A ski knee support is set to the wearer's thigh by a rod that slides in a tube and is clamped there. Heights are from the tube's mouth, upward.

- The tube has a 12.2 mm bore. It is slit from its mouth to 28 mm down, and a clamp squeezes it there. Below, it is free for more than 200 mm.
- Travel is 80 mm. The wearer reads the setting in centimetres at the mouth, from the outer side of the leg.
- A hip fitting is bonded into the rod's top end with a spigot 8.9 mm across and 10 mm long. It puts the hip pivot 56 mm above that end. The pivot is 80 mm above the mouth with the rod pushed in.
- The worst load, rare, is 265 N fore and aft at the hip pivot with the rod fully out.
- Worn outdoors in wet and snow, -25 to 40 °C; low mass.
- Quantity: 3,000 a year.

Fully out, the hip pivot is 160 mm above the tube's mouth, so the rod bends there under 265 N × 160 mm = 42 N m. At 12 mm outside and 9 mm inside, its section modulus is 116 mm³ and the stress 366 MPa. 6061-T6 would yield; 7075-T6, at 503 MPa, holds. The 9 mm bore also takes the fitting's spigot with room for adhesive.

The length is 146 mm: 24 mm above the mouth when pushed in, 80 mm of travel, and 42 mm that stay in the tube at full travel. Those 42 mm reach 14 mm past the slits, so sound tube backs the rod's end. With the clamp open, nothing stops the rod there: the lowest mark is the limit, and the wearer must be told not to set it above the mouth.

The rod is turned from tube, and nine marks, 10 mm apart, are cut 0.3 mm deep. They lie on the outer side, where they can be read, and where fore-and-aft bending stresses the wall least. The ends have 0.2 mm chamfers.

The model, in CadQuery:

```python
"""Upper rod, upright on its lower end, with the outer side of the leg toward -Y.

The tube's mouth is at z = 122 with the rod pushed in, and at z = 42 with it fully out.
UPPER_CLAMP_Z and UPPER_ROD_TOP are heights above the knee pivot, with the rod pushed in.
"""

import cadquery as cq

MARK_W = 1
MARK_DEPTH = 0.3
ROD_D = 12
ROD_BORE = 9
TICK_PITCH = 10
ROD_EDGE = 0.2
UPPER_TRAVEL, UPPER_CLAMP_Z, UPPER_ROD_TOP, UPPER_ROD_L = 80, 288, 323, 146
COLLAR_L = 20
TUBE_PROUD = 1
TUBE_END = COLLAR_L / 2 + TUBE_PROUD  # from the middle of its clamp

UPPER_TICKS = [UPPER_ROD_L - (UPPER_ROD_TOP - UPPER_CLAMP_Z - TUBE_END) - z for z in range(0, UPPER_TRAVEL + 1, TICK_PITCH)]
length = UPPER_ROD_L
ticks = UPPER_TICKS

rod = (
    cq.Workplane("XY")
    .circle(ROD_D / 2)
    .extrude(length)
    .faces("<Z or >Z")
    .edges()
    .chamfer(ROD_EDGE)
    .faces(">Z")
    .workplane()
    .hole(ROD_BORE)
)

marks = (
    cq.Workplane("XZ", origin=(0, -ROD_D / 2, 0))
    .pushPoints([(0, z) for z in ticks])
    .box(ROD_D, MARK_W, 2 * MARK_DEPTH)
)

result = rod.cut(marks)
```
